After winding, each slot of a twelve-slot servo stator must be shut, and the two coils in it kept apart. Distances are along the teeth, from the shaft axis.
- Neighbouring teeth: 30° apart, 3.5 mm wide; undersides of their tips at 16 mm, slot floor at 24 mm, mouth 2.2 mm
- Liner: 0.2 mm thick with 0.02 mm of play; its lips lie under the tooth tips and reach 1.7 mm from the tooth flank
- Coils: from 17.1 mm outward, with a 1.5 mm lane between them
- Length of the lined slot: 56.5 mm; up to 3 mm is free beyond each end
- 2.5 mm of creepage from coil to iron round the mouth
- 220 V between phases; class F; varnished in place
- Pushed in from one end
- 240,000 a year

The section is constant and a slot needs only a length of it, so the wedge is cut from an extruded profile of glass-filled PBT. Its class F rating is still to be proved.

It is a T. The head lies on the liner's lips and shuts the mouth. It is 0.8 mm thick, which together with the 1.7 mm lip makes the 2.5 mm path. That fills the space below the coils, with 0.04 mm of play on each face. Its underside is a shallow V that follows the two tooth tips, and its lower corners are rounded to 0.25 mm.

The stem is 1.2 mm wide, so it slides down the 1.5 mm lane with 0.15 mm on each side. It reaches almost to the lined slot floor and puts solid plastic between the phases.

The length is 59.5 mm: 1.5 mm beyond the slot at each end, so the barrier does not stop where the coils turn.

CAD program (OpenSCAD, mm):

```openscad
// Slot wedge.

$fn = 96;

SHEET_T = 0.5;
SHEETS = 103;
STACK_L = SHEETS * SHEET_T;
SLOTS = 12;
SLOT_PITCH = 360 / SLOTS;
TOOTH_W = 3.5;
TOOTH_TIP = 16;
TOOTH_ROOT = 24;
LINER_T = 0.2;
LINER_PLAY = 0.02;
LINED = LINER_T + LINER_PLAY;
WEDGE_T = 0.8;
WEDGE_STEM = 1.2;
WEDGE_PLAY = 0.04;
WEDGE_R = 0.25;
WEDGE_OVERHANG = 1.5;
INSULATOR_T = 2.5;
WOUND_L = STACK_L + 2 * INSULATOR_T;
COIL_FROM = TOOTH_TIP + LINED + WEDGE_T + 2 * WEDGE_PLAY;

// A point of the slot on the X axis, given along and across the tooth on that side of it.
function on_tooth(along, across, side) =
    let (slant = SLOT_PITCH / 2)
    [along * cos(slant) + across * sin(slant),
     side * (along * sin(slant) - across * cos(slant))];

function reversed(points) = [for (i = [len(points) - 1 : -1 : 0]) points[i]];

// A T in the slot on the X axis: its head lies on the liner's lips and shuts the mouth,
// and its stem stands between the two coils.
module wedge_section() {
    slant = SLOT_PITCH / 2;
    under = TOOTH_TIP + LINED + WEDGE_PLAY;
    over = COIL_FROM - WEDGE_PLAY;
    flank = TOOTH_W / 2 + LINED + WEDGE_PLAY;
    neck = (over - WEDGE_STEM / 2 * sin(slant)) / cos(slant);
    tip = (TOOTH_ROOT - LINED - WEDGE_PLAY - WEDGE_STEM / 2 * sin(slant)) / cos(slant);

    // One side of the T, from the rounded corner of its head to the end of its stem.
    function half(side) = [
        for (i = [0 : $fn / 4])
            let (a = i * 360 / $fn)
            on_tooth(under + WEDGE_R * (1 - cos(a)), flank + WEDGE_R * (1 - sin(a)), side),
        on_tooth(over, flank, side),
        [neck, side * WEDGE_STEM / 2],
        [tip, side * WEDGE_STEM / 2]
    ];

    polygon(concat([[under / cos(slant), 0]], half(-1), reversed(half(1))));
}

linear_extrude(height = WOUND_L + 2 * WEDGE_OVERHANG)
    wedge_section();
```
